Two upright posts brace the rear of a folding launch frame. They must come off by hand whenever it is packed, and go back on without tools. This piece sits in each end of a post and grips the frame's cross tube. The yearly need is 400.

Datum: the cross tube's axis, with the post's axis square to it.
- Cross tube: 25 mm outside.
- Post: 28 mm outside, 25 mm inside; its end face is 24 mm from the datum.
- The post has a 3.8 mm side hole, 11 mm from its end, for a 3.5 mm tapping screw.
- At the lower tube a screw head, 6.7 mm across and 2.8 mm high, stands on the tube in line with the post and must locate the piece.
- Up to 60 N presses along the post toward the tube, and at launch about 25 N pulls it away.
- Outdoor use with grit, and frequent clipping by untrained people.

Clipping on and off asks for a springy, slippery plastic, so I choose acetal. The piece is round apart from its jaw: it is turned from rod, and the jaw is milled across.

The jaw's seat has the tube's 12.5 mm radius. Its throat is 24 mm wide, so the tube snaps past 0.5 mm on each side, and the mouth opens to 26.4 mm as a lead-in. The sides are 4 mm thick at the tube's middle.

Below, a 33 mm shoulder rests on the post's end and takes the 60 N directly. The snap alone holds the 25 N pull, which is to be tested. A 24.7 mm plug reaches 22 mm into the post, with a chamfer to start it. A 2.8 mm pilot hole on one side takes the tapping screw. The 7 mm bore along the axis receives the locating screw's head, so the clip cannot slide along the tube or turn on it.

CAD program (FreeCAD, mm):

```python
"""Tee clip."""

import math
import FreeCAD as App
import Part
from FreeCAD import Vector

X = Vector(1, 0, 0)
Z = Vector(0, 0, 1)
SLIDE_GAP = 0.3
PILOT = {2.9: 2.3, 3.5: 2.8, 4.2: 3.3}  # holes for tapping screws
TUBE_D, TUBE_WALL, POST_D = 25, 1.5, 28
TUBE_R = TUBE_D / 2
TEE_BORE = 7  # takes the head of a locating screw
TEE_D = 33
TEE_NECK = 24
TEE_PLUG = 22
CLIP_LIP = 8
TEE_BARB = 0.5


def turned(*points):
    """A round piece about z, from its outline in radius and height."""
    outline = [Vector(r, 0, z) for r, z in points]
    face = Part.Face(Part.makePolygon(outline + outline[:1]))
    return face.revolve(Vector(0, 0, 0), Z, 360)


def clip_jaw(barb):
    """The tip of a clip's barb, and the end of its lead-in."""
    throat = TUBE_R - barb
    return [(throat, math.sqrt(TUBE_R ** 2 - throat ** 2)), (throat + 1.2, CLIP_LIP)]


def clip_mouth(barb):
    """What a snap clip leaves free, with its mouth toward +z: the tube's seat and a lead-in."""
    half = [*clip_jaw(barb), (TEE_D, CLIP_LIP), (TEE_D, TEE_D)]
    points = [Vector(x, 0, z) for x, z in half] + [Vector(-x, 0, z) for x, z in reversed(half)]
    seat = Part.Arc(points[-1], Vector(0, 0, -TUBE_R), points[0]).toShape()
    return Part.Face(Part.Wire([seat, *Part.makePolygon(points).Edges]))


TEE_PLUG_R, TEE_SCREW_Z = POST_D / 2 - TUBE_WALL - SLIDE_GAP / 2, -TEE_NECK - TEE_PLUG / 2
TEE_OUTLINE = [(TEE_PLUG_R - 1, -TEE_NECK - TEE_PLUG), (TEE_PLUG_R, 2 - TEE_NECK - TEE_PLUG), (TEE_PLUG_R, -TEE_NECK),
               (TEE_D / 2 - 1, -TEE_NECK), (TEE_D / 2, 1 - TEE_NECK), (TEE_D / 2, CLIP_LIP)]

tee = turned((TEE_BORE / 2, -TEE_NECK - TEE_PLUG), *TEE_OUTLINE, (TEE_BORE / 2, CLIP_LIP))
mouth = clip_mouth(TEE_BARB).translated(Vector(0, -TEE_D, 0))
tee = tee.cut(mouth.extrude(Vector(0, 2 * TEE_D, 0)))
tee = tee.cut(Part.makeCylinder(PILOT[3.5] / 2, TEE_D, Vector(0, 0, TEE_SCREW_Z), X))

result = tee
Part.show(result)
```
